The output shaft of a micro steering servo turns 90° each way and stalls at 1.42 N·m against a horn that pulls with 95 N; heights run forward from the rear face of its teeth. A nine-tooth pinion (module 0.3, 25°, shift +0.5) drives it at 5.85 mm centres between heights 0 and 4.2, a 5.0 mm bush carries it from 4.23 to 5.55 with an O-ring right ahead, and a 2.5 mm bore in a plate carries it from -1.1 to -0.1. A 1 mm sensor shaft enters from the rear and is turned by a plastic plug 1.88 mm across and 3.5 mm long, put in from the front, and a 1.5 × 4 mm stop dowel runs in the plate at 2.9 mm radius; the horn needs a 25-tooth spline 4.94 mm across, ending at 9.8, with an M2.5 screw, on 1,500 units a year.

One piece carries teeth, both journals and spline, so they stay concentric. It is turned from 16MnCr5, hobbed on the gear teeth, shaped on the spline, case hardened, ground on the journals, and nickel plated on spline and seal land. Hard teeth are needed because the mesh carries 1.42 N·m / 4.5 mm = 316 N.

The centre distance gives 30 teeth, shifted in by 0.5 to suit the pinion, over the full 4.2 mm. The front journal is 4.97 mm and the rear hub 2.48 mm. Spline and seal land are 4.94 mm, so they pass through the bush. A 3.9 mm shoulder takes thrust on the plate.

The spline is shaped, since even a 10 mm hob would run on 1.6 mm and cut through the seal land, and it runs out in a 4.38 mm groove 0.5 mm wide. With the M2.5 thread inside, this is the weakest section, and it sees about 96 MPa of shear at stall.

A 1.8 mm seat takes the plug, and a 1.02 mm bore behind it guides the sensor shaft. The dowel's hole is 2.9 mm deep and lies under a tooth, since only 0.3 mm is left to the root circle.

The part in CadQuery (millimetres):

```python
"""Output gear."""

import math
import cadquery as cq

LENGTH = 27.5
LEAD_IN = 0.1
CHAMFER = 0.15
MODULE, TOOTH_THINNING = 0.3, 0.01
FIRST = dict(pinion=6, wheel=29, angle=20, shift=0.65, relief=0.15, face=0.6)
SECOND = dict(pinion=8, wheel=31, angle=25, shift=0.5, relief=0.1, face=0.7)
THIRD = dict(pinion=8, wheel=31, angle=25, shift=0.5, relief=0.1, face=1.5)
LAST = dict(pinion=9, wheel=30, angle=25, shift=0.5, relief=0.1, face=4.2)
DECK, PLATE_T = 16, 1
WHEEL_GAP, PLATE_GAP, END_FLOAT = 0.3, 0.2, 0.03
THRUST_H = 0.07
SHIM_T = 0.1
LOWER_LEVEL = DECK + SHIM_T + END_FLOAT + THRUST_H
CENTRE_LEVEL = LOWER_LEVEL + FIRST["face"] + WHEEL_GAP
UPPER_LEVEL = CENTRE_LEVEL + SECOND["face"] + WHEEL_GAP
PLATE_LEVEL = UPPER_LEVEL + THIRD["face"] + PLATE_GAP
OUTPUT_LEVEL = PLATE_LEVEL + PLATE_T + END_FLOAT + THRUST_H
RUN_PLAY = 0.02
SLIP = 0.02
SPLINE_TEETH, SPLINE_D, SPLINE_ROOT_D, SPLINE_PROUD, SPLINE_L, SPLINE_CHAMFER = 25, 4.94, 4.42, 3.2, 3.1, 0.35
SPLINE_LAND, RELIEF_D, RELIEF_W = 0.07, 4.38, 0.5  # the teeth run out in a groove right ahead of the seal land
HORN_THREAD, HORN_PITCH, HORN_SINK_D = 2.5, 0.45, 2.8
HORN_THREAD_DEPTH = 4.2
HORN_DRILL_DEPTH = 5.2
OUTPUT_L = LENGTH + SPLINE_PROUD - OUTPUT_LEVEL
SHAFT_LIP = 0.4
SHAFT_SEAL_W = 0.65
BUSH_BORE = 5
JOURNAL_PLAY = 0.03
SEAL_LEVEL = LENGTH - SHAFT_LIP - SHAFT_SEAL_W
JOURNAL_END = SEAL_LEVEL - OUTPUT_LEVEL
JOURNAL_D = BUSH_BORE - JOURNAL_PLAY  # bare; spline and seal land are 4.96 over their nickel, and pass the bush
SHOULDER_D = 3.9
PLATE_BORE = 2.5
HUB_D, HUB_L = PLATE_BORE - RUN_PLAY, OUTPUT_LEVEL - PLATE_LEVEL
STOP_PIN_D, STOP_PIN_L, STOP_PIN_R = 1.5, 4, 2.9
STOP_HOLE_D, STOP_HOLE_DEPTH = STOP_PIN_D + SLIP, STOP_PIN_L - HUB_L
POT_SHAFT_D = 1
AXLE_HOLE_D = POT_SHAFT_D + RUN_PLAY
DRIVE_SEAT_D = 1.8


def pair(stage):
    """The pinion and the wheel of a stage."""
    sides = ((stage["pinion"], stage["shift"], stage["relief"]), (stage["wheel"], -stage["shift"], 0))
    return [
        dict(teeth=z, angle=stage["angle"], shift=x, tip_d=MODULE * (z + 2 + 2 * x) - relief, root_d=MODULE * (z - 2.5 + 2 * x))
        for z, x, relief in sides
    ]


UPPER_PINION, OUTPUT_WHEEL = pair(LAST)


def polar(r, degrees):
    return r * math.cos(math.radians(degrees)), r * math.sin(math.radians(degrees))


def tooth_gaps(gear):
    """The gaps of an involute gear that has a tooth on +X."""
    teeth, alpha = gear["teeth"], math.radians(gear["angle"])
    pitch_r = MODULE * teeth / 2
    base_r, root_r, top_r = pitch_r * math.cos(alpha), gear["root_d"] / 2, gear["tip_d"] / 2 + 0.01
    thickness = MODULE * (math.pi / 2 + 2 * gear["shift"] * math.tan(alpha)) - TOOTH_THINNING

    def half_gap(r):
        roll = math.acos(min(base_r / r, 1))
        return math.degrees(math.pi / teeth - thickness / (2 * pitch_r) - math.tan(alpha) + alpha + math.tan(roll) - roll)

    radii = [base_r + (top_r - base_r) * (k / 4) ** 1.5 for k in range(5)]
    left, right = [[polar(r, side * half_gap(r)) for r in radii] for side in (1, -1)]
    gap = (
        cq.Workplane("XY")
        .moveTo(*polar(root_r, -half_gap(root_r)))
        .threePointArc((root_r, 0), polar(root_r, half_gap(root_r)))
        .lineTo(*left[0])
        .spline(left[1:], includeCurrent=True)
        .lineTo(top_r + MODULE, 0)
        .lineTo(*right[-1])
        .spline(right[-2::-1], includeCurrent=True)
        .close()
        .val()
    )
    return cq.Workplane("XY").polarArray(0, 180 / teeth, 360, teeth).eachpoint(lambda loc: gap.moved(loc), True)


def spline_groove():
    """Three corners of the spline's groove on +X: tip, root, tip."""
    pitch, land = 360 / SPLINE_TEETH, math.degrees(2 * SPLINE_LAND / SPLINE_D)
    return [polar(d / 2, side * (pitch - land) / 2) for d, side in ((SPLINE_D + SLIP, -1), (SPLINE_ROOT_D, 0), (SPLINE_D + SLIP, 1))]


def turned(points):
    """A solid turned about Z, from (radius, height) corners."""
    return cq.Workplane("XZ").polyline(points).close().revolve(360, (0, 0), (0, 1))


def drill_point(d):
    return d / 2 / math.tan(math.radians(59))


def tapped_hole(d, pitch, thread, drilled):
    """A blind thread that goes down from the origin, with the drilled hole under it."""
    core = (d - pitch) / 2
    return turned([(0, 0), (0, -drilled - drill_point(2 * core)), (core, -drilled), (core, -thread), (d / 2, -thread), (d / 2, 0)])


def mouth(d, size):
    """The 45 degree lead-in of a bore that goes up from the origin."""
    return turned([(0, 0), (d / 2 + size, 0), (d / 2 - LEAD_IN, size + LEAD_IN), (0, size + LEAD_IN)])


def output_front():
    """The turned outside of the output gear, from the spline's tip: spline and seal land, journal, wheel."""
    spline, journal = SPLINE_D / 2, JOURNAL_D / 2
    return [(spline - SPLINE_CHAMFER, OUTPUT_L), (spline, OUTPUT_L - SPLINE_CHAMFER), (spline, JOURNAL_END + LEAD_IN), (journal, JOURNAL_END),
            (journal, LAST["face"]), (OUTPUT_WHEEL["tip_d"] / 2, LAST["face"])]


def output_rear():
    """The same from the rear end: hub, thrust shoulder, wheel."""
    hub = HUB_D / 2
    return [(hub - CHAMFER, -HUB_L), (hub, CHAMFER - HUB_L), (hub, -THRUST_H), (SHOULDER_D / 2, -THRUST_H), (SHOULDER_D / 2 + THRUST_H, 0), (OUTPUT_WHEEL["tip_d"] / 2, 0)]


body = turned([(0, -HUB_L), *output_rear(), *output_front()[::-1], (0, OUTPUT_L)])
body = body.cut(tooth_gaps(OUTPUT_WHEEL).extrude(LAST["face"]))

# spline, and the groove that it runs out in
relief = cq.Workplane("XY", origin=(0, 0, OUTPUT_L - SPLINE_L)).circle(SPLINE_D).circle(RELIEF_D / 2).extrude(-RELIEF_W)
groove = cq.Workplane("XY").polyline([*spline_groove(), (SPLINE_D, 0)]).close().val()
grooves = (
    cq.Workplane("XY", origin=(0, 0, OUTPUT_L))
    .polarArray(0, 0, 360, SPLINE_TEETH)
    .eachpoint(lambda loc: groove.moved(loc), True)
    .extrude(-SPLINE_L)
)
body = body.cut(relief).cut(grooves)

thread = tapped_hole(HORN_THREAD, HORN_PITCH, HORN_THREAD_DEPTH, HORN_DRILL_DEPTH)
sink = turned([(0, 0), (0, -HORN_SINK_D / 2), (HORN_SINK_D / 2, 0)])
body = body.cut(thread.translate((0, 0, OUTPUT_L))).cut(sink.translate((0, 0, OUTPUT_L)))

# seat of the drive plug, bearing of the potentiometer's shaft, and hole for the stop pin
result = (
    body.cut(cq.Workplane("XY").circle(DRIVE_SEAT_D / 2).extrude(OUTPUT_L))
    .cut(cq.Workplane("XY", origin=(0, 0, -HUB_L)).circle(AXLE_HOLE_D / 2).extrude(HUB_L + OUTPUT_L))
    .cut(mouth(AXLE_HOLE_D, CHAMFER).translate((0, 0, -HUB_L)))
    .cut(cq.Workplane("XY").center(STOP_PIN_R, 0).circle(STOP_HOLE_D / 2).extrude(STOP_HOLE_DEPTH))
)
```
